Job: a fixed ring in a 32 mm lamp column, between the base's neck and a collar that turns. Its lower seam is height 0, its upper seam 19.5.

Below, it enters the neck's 27.4 mm socket, 6 deep round an 18 mm hub, sealed by a 25 × 1.5 O-ring. Above, it receives the collar's skirt, 27.1 mm across and 5.5 long, with a like O-ring 3 mm below the seam. Under the skirt hang two dogs, 8 mm long, between radii 10.8 and 13.15. Each is 87° wide, centred on 0° and 180° at mid-travel. The collar must turn 40° each way and then stop.

A 12 mm hexagon steel tube runs up the middle, flats facing 0° and 180°; the ring must not turn on it. The stop sees 7.6 N·m from a hand on the lamp, and the seams carry 90 N. Outdoors in sun and rain. 100,000 a year.

This ring has to seal, stay keyed and stop the collar, all in one piece. Black polycarbonate is tough enough for knocks at the stop and can be injection moulded in split cavities. The seats and groove flanks slope 5° so that the cavities draw off.

The skirt is 27.1 mm across, 0.15 mm clear of the socket all round. Its groove leaves 1.2 mm for the 1.5 mm cord, a squeeze of about 20%.

A hub 18 mm across rises from the 2.2 mm floor to height 15. Its hexagon hole is 12.2 mm across flats, and six small crush ribs on three of the flats take up the play.

Two stop ribs stand at 90° and 270°, each 12° wide. With dogs 87° wide that leaves 90 − 6 − 43.5 = 40.5° each way, and the ribs' draft takes up most of the half degree. At 7.6 N·m, shared by both ribs, the contact stress is about 19 MPa.

The model, in CadQuery:

```python
"""Short spacer."""

from math import cos, radians, tan
import cadquery as cq

WALL = 2.2
BORE_DRAFT = 0.5
GLAND = 1.2
GROOVE = 2
COLUMN_R = 16
SEAM = 0.4
SHORT = 19.5
SOCKET_R, SKIRT_R, SKIRT_IN, SKIRT, RING_DROP = 13.7, 13.55, 10.8, 5.5, 3  # each segment's skirt runs in the one below
CONE = 5  # seats and groove flanks draw out of split cavities
HUB_R = 9
HUB = 15
KEY_PLAY = 0.1
KEY_RIB = 0.6
PAN_RIB = 12
TUBE_AF = 12


def lean(depth, angle=BORE_DRAFT):
    return depth * tan(radians(angle))


def spun(*section):
    """A round body about z from its half section (radius, height)."""
    return cq.Workplane("XZ").polyline(section).close().revolve(360, (0, 0, 0), (0, 1, 0))


def post(radius, tip, root, draft=1):
    """A drafted boss or core pin along z, of this radius at its tip."""
    return spun((0, tip), (radius, tip), (radius + lean(abs(root - tip), draft), root), (0, root))


def ribbed_key_hole(depth):
    """Two crush ribs on every second flat take up the tie tube's play."""
    flats = TUBE_AF + 2 * KEY_PLAY
    hole = cq.Workplane("XY").polygon(6, flats / cos(radians(30))).extrude(depth).rotate((0, 0, 0), (0, 0, 1), 90)
    x = TUBE_AF / 2 + KEY_RIB
    ribs = cq.Workplane("XY").pushPoints([(x, -2.5), (x, 2.5)]).circle(KEY_RIB).extrude(depth)
    for angle in (60, 180, 300):
        hole = hole.cut(ribs.rotate((0, 0, 0), (0, 0, 1), angle))
    return hole


def socket_mouth(top):
    """Half section of a socket's coned seat and lead-in, from the outside in."""
    return [(COLUMN_R - SEAM, top), (SOCKET_R + SEAM, top - lean(COLUMN_R - SOCKET_R - 2 * SEAM, CONE)), (SOCKET_R, top - 1)]


def segment(height):
    """One ring of the column: a socket above, a floor, and a skirt with an O-ring groove below."""
    root, low, high, flank = SOCKET_R - GLAND, -RING_DROP - GROOVE / 2, -RING_DROP + GROOVE / 2, lean(GLAND, CONE)
    return spun((0, 0), (SKIRT_IN - lean(SKIRT, 1), 0), (SKIRT_IN, -SKIRT), (SKIRT_R - SEAM, -SKIRT), (SKIRT_R, SEAM - SKIRT),
                (SKIRT_R, low - flank), (root, low), (root, high), (SKIRT_R, high + flank), (SKIRT_R, -lean(COLUMN_R - SEAM - SKIRT_R, CONE)),
                (COLUMN_R - SEAM, 0), (COLUMN_R, SEAM), (COLUMN_R, height - SEAM), *socket_mouth(height), (SOCKET_R - lean(height, 0.6), WALL), (0, WALL))


height = SHORT

# The pan ribs stand on the floor between hub and wall, drafted to their tops
flank = tan(radians(PAN_RIB / 2))
rib_height = height - SKIRT - 1.3
spread = lean(rib_height, 0.6) / cos(radians(PAN_RIB / 2))
rib = (
    cq.Workplane("XY", origin=(0, 0, 1))
    .polyline([(r, side * (r * flank + spread)) for r, side in ((HUB_R - 0.5, -1), (14.5, -1), (14.5, 1), (HUB_R - 0.5, 1))])
    .close()
    .extrude(rib_height, taper=0.6)
)

result = (
    segment(height)
    .union(post(HUB_R, HUB, WALL))
    .union(rib.rotate((0, 0, 0), (0, 0, 1), 90))
    .union(rib.rotate((0, 0, 0), (0, 0, 1), 270))
    .cut(ribbed_key_hole(HUB))
)
```
